- Side frame of a tracked robot: joins both axles, carries hull and belt rails. 40 a year.
- Datum: idler axle on the inner face; x toward the drive axle, y up, z outward.
- Cross tubes at x 0 and 280: 8 mm pilot, six M4 on 32 mm from 30°. The first slides −2 to +13.
- Drive holder at x 457.2: 50 mm pilot, 7.8 deep from outside, six M4 on 60 mm from 0°. Its 42 mm bearing stops at z 4.
- Motor mount, inside: M4 at (376.2, ±33) and (399.2, −10), sliding 1.5 mm.
- Rails on the edges, y ±40: M3 at x 14, 85, 163, 241, 319, 390.
- Hull flanges: M3 at x 85, 163, 319 (each ±5), y ±34.5. Flipper support, outside: the same at 241.
- Tension block: M3 at (57.5, ±8.5).
- Hull tongues: inside radius 41 about x 457.2, 0.3 clear of the plate's end; edge M3 at 431.2 for them, and at 447.2 through them for the belt's tail shoe.
- Wheels turn beyond z 13.5.
- Load: 245 N midway. Wet grit.

The edges have to take rails and M3 threads, so the plate needs depth there, while the wheels leave less than 13.5 mm. I make it 12 mm thick, milled from half-inch 7075-T6 in one set-up and anodised against the wet. The edge threads are tapped in a jig.

Between the edges most of the metal can go. Triangular pockets leave a 2 mm web and crossed 2 mm ribs in bays of 78 mm, with solid pads at the screw pairs, the tubes and the idler. Midway between the axles, 245 N bends it with 245 × 457 / 4 = 28 N m. The 2 mm web alone, 80 mm high, would see about 13 MPa.

The idler's holes are slots for the belt's tension, and the motor mount's are short slots for the chain. At the drive axle a 39 mm hole behind the 50 mm bore leaves a lip that stops the bearing. Behind the rails the plate widens from 80 to 82 mm, as a seat for the hull's tongues.

The part in build123d (millimetres):

```python
"""Side plate. Behind the rails it widens to the hull's inside, as a seat for the tongues of belly and cover."""

from build123d import *

PITCH = {2.5: 0.45, 3: 0.5, 4: 0.7, 6: 1}
CLEARANCE = {2.5: 2.9, 3: 3.4, 4: 4.5, 6: 6.6}
TAP_DEPTH = {2.5: 7, 3: 7.5, 4: 10.5}  # blind threads
WHEELBASE = 457.2
PLATE_X, PLATE_T, PLATE_H, PLATE_WEB = 146, 12, 80, 2
PLATE_OUT_X = PLATE_X + PLATE_T
RIB_T, POCKET_R = 2, 3.2
BAY, FIRST_CROSS = 78, 46
CROSSES = [FIRST_CROSS + k * BAY for k in range(5)]
NODES = [y + BAY / 2 for y in CROSSES[:-1]]
NODE_PAD, NODE_HOLE_Z, NODE_PAIR = 10, 34.5, 10
POCKETS_FROM, POCKETS_TO, TUBE_PAD_R, IDLER_PAD = 20, 386, 19, (63, 25)
TAIL_FROM, TAIL_RAMP, TAIL_BLEND = 405, 5, 5.2
SUPPORT_Y = NODES[2]
HULL_NODES = [y for y in NODES if y != SUPPORT_Y]
MID_TUBE_Y = 280
PILOT_D = 8
TUBE_PCD = 32
TENSION_TRAVEL = (-2, 13)  # backed off, the idler gives 26 of slack; the belt's rib needs 24 to pass both rims
BLOCK_Y = 57.5
BLOCK_SCREWS = 17
RAIL_MIRROR_Y = CROSSES[2]
RAIL_SCREWS = [14, NODES[0], NODES[1]]
TAIL_FOOT_SCREW = 10
HOLDER_X = 150
HOLDER_PILOT = 50
HOLDER_PCD = 60
PLATE_LIP_D = 39
MOUNT_TRAVEL = 1.5
MOUNT_WEB_SCREWS, MOUNT_PLATE_SCREW = [(-81, 33), (-81, -33)], (-58, -10)
HULL_R = 43
HULL_T = 2
HULL_GAP = 0.3
LAP = 16
TAIL_ROOM = 18  # the hull's flat sheets end so far before the drive axle
FLIP = Rot(180, 0, 0)
ALONG_Y = Rot(-90, 0, 0)
FORWARD = Rot(90, 0, 0)


def up(z):
    return Pos(0, 0, z)


def circle_of(pcd, count, start=0):
    return [Rot(0, 0, start + 360 * k / count) * Pos(pcd / 2, 0) for k in range(count)]


def corners(width, depth):
    return [Pos(i * width / 2, j * depth / 2) for i in (-1, 1) for j in (-1, 1)]


def pair(spacing):
    return [Pos(i * spacing / 2, 0) for i in (-1, 1)]


def on(base, places):
    return [base * place for place in places]


def tapped(places, size, depth=None):
    """Tapped holes; a blind one has its pilot three pitches deeper."""
    with Locations(*places):
        Hole(size / 2, depth)
        if depth:
            Hole((size - PITCH[size]) / 2, depth + 3 * PITCH[size])


def drilled(places, d, depth=None):
    with Locations(*places):
        Hole(d / 2, depth)


def travel_slots(places, travel, width):
    """Slots along x, from the first travel to the second."""
    with Locations(*[place.position + (sum(travel) / 2, 0) for place in places]):
        SlotCenterToCenter(travel[1] - travel[0], width, mode=Mode.SUBTRACT)


def milled(region, radius, margin=0):
    """What a cutter of that radius clears of a region, keeping a margin."""
    return [offset(offset(face, -radius - margin), radius) for face in region.faces()]


TUBE_HOLES = circle_of(TUBE_PCD, 6, 30)
HOLDER_HOLES = circle_of(HOLDER_PCD, 6)
NODE_HOLES = corners(NODE_PAIR, 2 * NODE_HOLE_Z)
HULL_HOLES = [Pos(y, 0) * hole for y in HULL_NODES for hole in NODE_HOLES]
BLOCK_HOLES = on(Rot(0, 0, 90), pair(BLOCK_SCREWS))
PLATE_TAPS = on(Pos(SUPPORT_Y, 0), NODE_HOLES) + on(Pos(BLOCK_Y, 0), BLOCK_HOLES)
SPARE_TAPS = [Pos(y, 0, PLATE_T) * hole for y in CROSSES[1:] if y != MID_TUBE_Y for hole in pair(NODE_PAIR)]
MOUNT_HOLES = [Pos(*at) for at in [*MOUNT_WEB_SCREWS, MOUNT_PLATE_SCREW]]
DRIVE_AXLE = Pos(WHEELBASE, 0)
TAIL_SCREW_Y = WHEELBASE - TAIL_ROOM - LAP / 2
TONGUE_SCREWS = (TAIL_SCREW_Y, WHEELBASE - TAIL_FOOT_SCREW)  # the tongue's own, and the tail shoe's
TONGUE_TAPS = [Pos(y, 0, PLATE_T / 2) * edge * up(HULL_R - HULL_T) for y in TONGUE_SCREWS for edge in (ALONG_Y, FORWARD)]
RAIL_PLACES = [up(PLATE_T / 2) * edge * end * Pos(0, PLATE_H / 2, -PLATE_T / 2)
               for edge in (Pos(), FLIP) for end in (Pos(), Pos(2 * RAIL_MIRROR_Y, 0) * Rot(0, 180, 0))]
RAIL_HOLES = [Pos(y, 0, PLATE_T / 2) * ALONG_Y for y in RAIL_SCREWS]


def side_plate_pockets():
    """Triangles between the crossed ribs, cut short where a node or an axle needs metal."""
    half = BAY / 2
    short = half - NODE_PAD
    cells = [[(y - half, 0), (y + half, 0), (y + NODE_PAD, short), (y - NODE_PAD, short)] for y in NODES]
    cells += [[(y, 0), (y + short, short), (y + short, half), (y - short, half), (y - short, short)] for y in CROSSES]
    field = Pos(POCKETS_FROM, 0) * Rectangle(POCKETS_TO - POCKETS_FROM, PLATE_H, align=(Align.MIN, Align.CENTER))
    field -= Pos(MID_TUBE_Y, 0) * Circle(TUBE_PAD_R)
    field -= Rectangle(*IDLER_PAD, align=(Align.MIN, Align.CENTER))
    upper = Sketch() + [milled(Polygon(*cell, align=None) & field, POCKET_R, RIB_T / 2)[0] for cell in cells]
    return upper + mirror(upper, Plane.XZ)


pockets = up(PLATE_WEB) * side_plate_pockets()
seat, centre = HULL_R - HULL_T, WHEELBASE - HULL_GAP
ramp = [(TAIL_FROM, PLATE_H / 2), (TAIL_FROM + TAIL_RAMP, seat), (centre, seat)]
with BuildPart() as plate:
    with BuildSketch() as outline:
        with BuildLine():
            Polyline((0, PLATE_H / 2), *ramp)
            mirror(about=Plane.XZ)
            CenterArc((0, 0), PLATE_H / 2, 90, 180)
            CenterArc((centre, 0), seat, -90, 180)
        make_face()
        fillet(outline.vertices().filter_by_position(Axis.X, TAIL_FROM - 1, TAIL_FROM + 1), TAIL_BLEND)
        travel_slots([Pos()], TENSION_TRAVEL, PILOT_D)
        travel_slots(TUBE_HOLES, TENSION_TRAVEL, CLEARANCE[4])
        with Locations(*on(DRIVE_AXLE, MOUNT_HOLES)):  # the motor mount slides to tension the chain
            SlotCenterToCenter(MOUNT_TRAVEL, CLEARANCE[4], mode=Mode.SUBTRACT)
    extrude(amount=PLATE_T)
    extrude(pockets, PLATE_T, dir=(0, 0, 1), mode=Mode.SUBTRACT)
    with Locations(DRIVE_AXLE * up(PLATE_T)):
        CounterBoreHole(PLATE_LIP_D / 2, HOLDER_PILOT / 2, PLATE_OUT_X - HOLDER_X)
    tapped(on(DRIVE_AXLE, HOLDER_HOLES), 4)
    drilled([Pos(MID_TUBE_Y, 0)], PILOT_D)
    drilled(on(Pos(MID_TUBE_Y, 0), TUBE_HOLES), CLEARANCE[4])
    drilled(HULL_HOLES, CLEARANCE[3])
    tapped(PLATE_TAPS, 3)
    tapped(SPARE_TAPS + TONGUE_TAPS, 3, TAP_DEPTH[3])
    tapped([rail * hole for rail in RAIL_PLACES for hole in RAIL_HOLES], 3, TAP_DEPTH[3])

result = plate.part
```
